Design the lower plate of a drone's hub. A twin plate lies 48 mm above; four arms are clamped between them. 20 a year, outdoors.

Datum: hub centre, nose +x, mm.
- Arms, on each diagonal at radii 85 and 140: M3 bolts 24 to each side, a 3 mm pin between.
- M3 spacers: (±22, ±122), (122, ±55), (−185, ±38).
- M3 rail hangers: x −95 and 20, y ±71.5 and ±83.5.
- M3 nose beam: x 93 and 123, y ±28.
- M3 current sensor: (61, 24), (75, 24). M3 cable clip: (89, −89).
- Legs, below: M4 at x −71 and −89, y ±133 and ±148; 3 mm pins at x −69.5 and −90.5, y ±140.5.
- Two 6.5 mm leads: (68, ±11).
- A 100 mm square board passes through the centre on a tray held from below by M3 screws at (±20, ±60).

Each arm brings 32 N m, each leg 750 N at touchdown.

Everything on this plate is a hole pattern in one plane, so it is laser-cut from 2 mm 6061-T6, with no tooling for 20 a year. The edges are brushed and the plate is anodised against damp.

The outline follows the bolts: 325 mm long and 316 mm wide, with a narrower tail for the rear spacers. Two ears, 40 mm wide, reach out to y = ±158 and carry the leg bolts with nearly 8 mm of metal between the outer holes and the edge.

The central opening is 108 mm square, which leaves 4 mm round the board. The tray's screws lie outside it, in 4.2 mm holes for self-clinching nuts, because 2 mm of sheet is too thin for a lasting M3 thread. The battery leads pass through 12 mm holes that take rubber grommets; 8 mm of plate remains between them and the opening.

Five rounded windows take out metal between the bolt groups.

The part in FreeCAD (millimetres):

```python
"""Lower plate."""

import math
import FreeCAD as App
import Part
from FreeCAD import Vector

M3_CLEAR = 3.4
M4_CLEAR = 4.5
CLINCH_HOLE = 4.2
GROMMET_HOLE = 12
PLATE = 2
HUB_HALF, HUB_SIDE = 130, 94
TAIL_HALF = 58
TAIL_LOWER = -195
EAR_Y, EAR_FRONT = 158, -60
SPACER_AT = [(x, s * y) for x, y in ((22, 122), (-22, 122), (122, 55), (-185, 38)) for s in (1, -1)]
LOWER_WINDOWS = [(-12, 103, 96, 24), (-12, -103, 96, 24), (-92, 0, 42, 76), (-152, 0, 50, 70), (108, 0, 18, 36)]  # x, y, length, width
TRAY_SCREWS = (40, 120)
TRAY_OPENING = 108
COAX_CLIP_R = 126
MAIN_Y = 11  # the two main leads run this far off the centre line
ARM_ANGLES = (45, 135, 225, 315)
ROOT_CLAMP_R = (85, 140)
CLAMP_BOLT = 24
LEG_X = -80
LEG_Y = 156
BRACKET_SCREW_X, BRACKET_SCREW_IN = 9, (8, 23)
BLOCK_PIN_X = 10.5
RAIL_Y = 77.5
RAIL_SCREW_Y = 6
HANGER_X = (-95, 20)
ISOLATOR_X = 68
SENSOR_SCREWS = [(-7, 13), (7, 13)]
NOSE_SCREWS = [(x, y) for x in (93, 123) for y in (-28, 28)]


def polar(r, angle):
    return r * math.cos(math.radians(angle)), r * math.sin(math.radians(angle))


def corners(length, width, x=0, y=0):
    return [(x + i * length / 2, y + j * width / 2) for i in (-1, 1) for j in (-1, 1)]


def on_arms(r, side):
    return [tuple(App.Rotation(Vector(0, 0, 1), a).multVec(Vector(r, side, 0)))[:2] for a in ARM_ANGLES]


CLAMP_BOLTS = [p for r in ROOT_CLAMP_R for s in (1, -1) for p in on_arms(r, s * CLAMP_BOLT)]
CLAMP_PINS = [p for r in ROOT_CLAMP_R for p in on_arms(r, 0)]
LEG_BOLTS = [(LEG_X + i * BRACKET_SCREW_X, s * (LEG_Y - inward)) for s in (-1, 1) for inward in BRACKET_SCREW_IN for i in (-1, 1)]
HANGER_SCREWS = [(x, s * RAIL_Y + i * RAIL_SCREW_Y) for x in HANGER_X for s in (-1, 1) for i in (-1, 1)]
BLOCKS_AT = [(LEG_X, s * (LEG_Y - sum(BRACKET_SCREW_IN) / 2)) for s in (-1, 1)]
BLOCK_PINS = [(-BLOCK_PIN_X, 0), (BLOCK_PIN_X, 0)]
LOWER_GROMMETS = [(ISOLATOR_X, -MAIN_Y), (ISOLATOR_X, MAIN_Y)]
COAX_CLIP_AT = polar(COAX_CLIP_R, ARM_ANGLES[3])
SENSOR_HOLES = [(ISOLATOR_X + x, MAIN_Y + y) for x, y in SENSOR_SCREWS]


def round_corners(shape, radius):
    return shape.makeFillet(radius, [e for e in shape.Edges if e.BoundBox.ZLength > PLATE / 2])


def pierce(points, d):
    return [Part.makeCylinder(d / 2, PLATE + 2, Vector(x, y, -1)) for x, y in points]


def windows(rows, radius=6):
    return [round_corners(Part.makeBox(length, width, PLATE + 2, Vector(x - length / 2, y - width / 2, -1)), radius)
            for x, y, length, width in rows]


def hub_outline(tail):
    half = [(HUB_HALF, HUB_SIDE), (HUB_SIDE, HUB_HALF), (EAR_FRONT + 16, HUB_HALF), (EAR_FRONT, EAR_Y), (2 * LEG_X - EAR_FRONT, EAR_Y), (2 * LEG_X - EAR_FRONT, HUB_HALF - 6),
            (-HUB_HALF, HUB_SIDE), (-HUB_HALF, TAIL_HALF + 14), (-HUB_HALF - 14, TAIL_HALF), (tail, TAIL_HALF)]
    points = [Vector(x, y, 0) for x, y in half + [(x, -y) for x, y in reversed(half)]]
    outline = Part.Face(Part.makePolygon(points + points[:1])).extrude(Vector(0, 0, PLATE))
    outline = round_corners(outline, 6)
    return outline.cut(pierce(CLAMP_BOLTS + CLAMP_PINS + SPACER_AT, M3_CLEAR) + pierce(LEG_BOLTS, M4_CLEAR))


plate = hub_outline(TAIL_LOWER)
openings = windows(LOWER_WINDOWS)
openings += windows([(0, 0, TRAY_OPENING, TRAY_OPENING)], 4)
openings += pierce([*HANGER_SCREWS, *NOSE_SCREWS, *SENSOR_HOLES, COAX_CLIP_AT], M3_CLEAR)
openings += pierce([(x + dx, y) for x, y in BLOCKS_AT for dx, _ in BLOCK_PINS], M3_CLEAR)
openings += pierce(corners(*TRAY_SCREWS), CLINCH_HOLE)
openings += pierce(LOWER_GROMMETS, GROMMET_HOLE)

result = plate.cut(openings)
Part.show(result)
```
